The turntable of a small robot arm stands on a shallow square housing. Four posts, one in each corner, carry the housing's lid above the robot's deck.

- From the deck's top to the lid's underside: 24.5 mm.
- The posts stand on a square of 91 mm.
- The deck is 5 mm thick and the lid 3 mm. Both have 3.4 mm holes on the posts' axes, for M3 x 10 screws from below and from above.
- A thin sheet wall is wrapped round each post with an inside corner radius of 5 mm, centred on the post.
- The stretched arm tilts the lid, which pulls or pushes one post with up to 17 N.
- 24 a year, for damp indoor air.

This is a spacer with a thread at each end, so I make it from round 6061 bar, cut to 24.5 mm, with 0.3 mm chamfers. Nothing about it calls for a shaped body.

The diameter comes from the wall. Its corner leaves a 10 mm circle, and a 9.5 mm post stands in that with 0.25 mm all round, so the post also backs up the sheet.

The screws reach 5 mm into the post through the deck and 7 mm through the lid. Both ends are tapped M3 to 9 mm, so neither screw bottoms and the post can go in either way up. With their drill points the holes are 11.25 mm deep, which leaves 2 mm of solid metal between them. A pull of 17 N is small for five millimetres of M3 thread in aluminium.

The model, in CadQuery:

```python
"""Housing post."""

import cadquery as cq

POST_D = 9.5
HOUSING_H = 24.5
POST_THREAD = 9
d = POST_D
length = HOUSING_H

r = d / 2
post = cq.Workplane("XY").circle(r).extrude(length).faces("<Z or >Z").edges().chamfer(0.3)

bore = (
    cq.Workplane("XZ", origin=(0, 0, length))
    .polyline(
        [
            (0, 0),
            (1.5, 0),
            (1.5, -POST_THREAD),
            (1.25, -POST_THREAD),
            (1.25, -POST_THREAD - 1.5),
            (0, -POST_THREAD - 2.25),
        ]
    )
    .close()
    .revolve(360, (0, 0, 0), (0, 1, 0))
)

result = post.cut(bore).cut(bore.mirror("XY", (0, 0, length / 2)))
```
